The shank of an exoskeleton ends in a lever that rocks on the ankle and presses two springs. All positions are from the ankle axis; one design should serve both legs, 120 a year.

It turns 10 degrees each way on a 10 mm pin in a bush of 12 mm outside diameter and 20 length. The housing's slot is 20.4 mm wide, and its top is 15 mm up. Flat stop faces lie 8.4 mm below the axis, from the edge of the springs' 26 mm holes (41.5 mm out in the middle) to 48 mm fore and aft. Between the springs the slot's floor is 13 mm below the axis.

The springs stand 28.5 mm fore and aft. Uncompressed and capped, they reach to 3 mm below the axis; M8 thrust screws load them after assembly. At full tilt one pushes with 3.6 kN. The ankle's moment is then 99 N m.

Above, the shank is a 20 mm round bar, leaning 3 degrees outward, whose end is 26 mm up; a 5 mm pin crosses it at 39. Indoor use.

The lever takes 99 N m in a narrow slot, so I mill it from 7075.

Two arms, 20 mm wide and 12 deep, carry M8 threads over the springs. At the root the load stands 14.5 mm away: 3,600 × 14.5 / 480 = 109 MPa. Their underside is 2 mm below the axis, 1 mm above the free springs, so the pin goes in without compressing anything.

The last 10 mm of each arm is bevelled by 10 degrees. At full tilt it lands flat on the stop, not on an edge.

The shank's socket is wider than the slot, 30 × 28 mm, so it starts 22 mm up and clears the housing throughout the tilt. It is bored at the 3-degree lean, with about 4 mm of wall, and cross-pinned. Front and back are alike: turned round, the same piece leans the other way for the other leg.

CAD program (CadQuery, mm):

```python
"""Ankle lever. Socket of the shank slider, bored at the leg's lean; its arms clear the two springs at their free length, and their bevelled tips land flat on the housing."""

import math
import cadquery as cq

ADDUCTED = 3
ANKLE_RANGE = (-10, 10)
BUSH_D = 12
TIGHT = 0.02
SHANK_BORE = 20
LEVER_HALF, LEVER_ARM, LEVER_T, LEVER_LAND, LEVER_UNDER, LEVER_HUB = 10, 47, 12, 10, -2, 11
SOCKET_HALF, SOCKET_Z, SOCKET_PIN_Z = 14, (22, 52), 39
SPRING_Y = 28.5

LEVER_TOP = LEVER_UNDER + LEVER_T

z0, z1 = SOCKET_Z

# Right half of the lever's outline: (y, z, corner radius)
half = [
    (7, -LEVER_HUB, 6),
    (12, LEVER_UNDER, 5),
    (LEVER_ARM - LEVER_LAND, LEVER_UNDER, 0),
    (LEVER_ARM, LEVER_LAND * math.tan(math.radians(ANKLE_RANGE[1])) + LEVER_UNDER, 0),
    (LEVER_ARM, LEVER_UNDER + 7, 3),
    (SPRING_Y + 10, LEVER_TOP, 6),
    (SOCKET_HALF, LEVER_TOP, 8),
    (SOCKET_HALF, z1, 2),
]
corners = half + [(-y, z, r) for y, z, r in reversed(half)]

lever = (
    cq.Workplane("YZ", origin=(-LEVER_HALF, 0, 0))
    .polyline([(y, z) for y, z, r in corners])
    .close()
    .extrude(2 * LEVER_HALF)
)
for y, z, r in corners:
    if r:
        lever = lever.edges(cq.selectors.NearestToPointSelector((0, y, z))).fillet(r)

# Ankle bush, with a lead at its mouth
bush = cq.Workplane("YZ", origin=(-LEVER_HALF, 0, 0)).circle(BUSH_D / 2).extrude(2 * LEVER_HALF)
lever = (
    lever.cut(bush)
    .edges(cq.selectors.NearestToPointSelector((LEVER_HALF, 0, 0)))
    .chamfer(0.4)
)

socket = (
    cq.Workplane("XY", origin=(-SOCKET_HALF + 1, -SOCKET_HALF, z0))
    .box(2 * SOCKET_HALF + 2, 2 * SOCKET_HALF, z1 - z0, centered=False)
    .edges("|X and >Z")
    .fillet(2)
)

# Shank bore and its cross pin, leaning with the leg
shank_bore = (
    cq.Workplane("XY", origin=(0, 0, z0 + 4))
    .circle(SHANK_BORE / 2)
    .extrude(z1)
    .rotate((0, 0, 0), (0, 1, 0), ADDUCTED)
)
socket_pin = (
    cq.Workplane("YZ", origin=(-SOCKET_HALF - 3, 0, SOCKET_PIN_Z))
    .circle((5 - TIGHT) / 2)
    .extrude(2 * SOCKET_HALF + 6)
    .rotate((0, 0, 0), (0, 1, 0), ADDUCTED)
)

# M8 threads over the springs
spring_screws = (
    cq.Workplane("XY", origin=(0, 0, LEVER_UNDER))
    .pushPoints([(0, -SPRING_Y), (0, SPRING_Y)])
    .circle(8 / 2)
    .extrude(LEVER_T)
)

result = lever.union(socket).cut(shank_bore).cut(socket_pin).cut(spring_screws)
```
